In an arm's spring balancer, this part pulls the piston that squeezes the spring.

1. One end seats on the piston, which is held by an M20 screw that reaches 27 mm past the seat.
2. The other end seats on the flat face of a hinged eye, 690 mm from the piston's seat. An M20 stud joins them and reaches 30 mm past that face.
3. Between them it slides through the balancer's end piece, which has a 40 mm hole for a thin bush 25 mm long. The bush is bought to suit.
4. The pull reaches 10.4 kN, over a stroke of 330 mm, at every movement of the arm.
5. Card dust settles on whatever is outside. A wiper rides on the surface.
6. We need 20 a year.

What wears here is the surface, so I start from hard-chromed, hardened shaft and leave its outside untouched where the bush and the wiper run. A standard wrapped bush for a 40 mm hole has a 2 mm wall, which sets the diameter at 36 mm.

Strength is no issue. Around an M20 thread about 700 mm² remains, and 10.4 kN gives 15 N/mm². The rod is only ever pulled, so it cannot buckle.

It is sawn to 690 mm with square ends, because both neighbours seat on them. Only the skin is hard, so each end can be drilled and tapped in the soft core. The M20 threads are 38 mm deep, which takes the 30 mm stud with 8 mm to spare.

The end piece goes on over the eye's end with its bush and wiper in place. A hard, sharp edge would cut the wiper's lip, so that end has a chamfer 3 mm long at 20° to the axis; this leaves a seat 33.8 mm across for the eye. The chamfer is ground, because it lies in the hard skin, and its corners are polished smooth. The piston's end passes no lip and is only deburred.

The model, in CadQuery:

```python
"""Balancer rod."""

import cadquery as cq

PITCH = {3: 0.5, 4: 0.7, 5: 0.8, 6: 1, 8: 1.25, 10: 1.5, 12: 1.75, 16: 2, 20: 2.5, 22: 1.5}
BALANCER_ROD_D = 36
BALANCER_ROD_LONG = 690
LEAD_IN = 3  # length of the chamfer that the wiper goes on over; its corners are polished
EYE_SEAT_D = 33.8  # what the chamfer leaves, at 20 degrees to the axis


def tap(size, depth, over=3):
    """Blind threads; the tap drill goes so many pitches further."""
    core, end = (size - PITCH[size]) / 2, depth + over * PITCH[size]
    return turned([(0, 0), (size / 2, 0), (size / 2, -depth), (core, -depth), (core, -end), (0, -end - 0.6 * core)])


def turned(points):
    """A solid revolved about z, from (radius, z) corners."""
    return cq.Workplane("XZ").polyline(points).close().revolve(360, (0, 0, 0), (0, 1, 0))


rod = turned([
    (0, 0),
    (BALANCER_ROD_D / 2, 0),
    (BALANCER_ROD_D / 2, BALANCER_ROD_LONG - LEAD_IN),
    (EYE_SEAT_D / 2, BALANCER_ROD_LONG),  # the eye's end
    (0, BALANCER_ROD_LONG),
])
thread = tap(20, 38)
rod = rod.cut(thread.mirror("XY")).cut(thread.translate((0, 0, BALANCER_ROD_LONG)))

result = rod
```
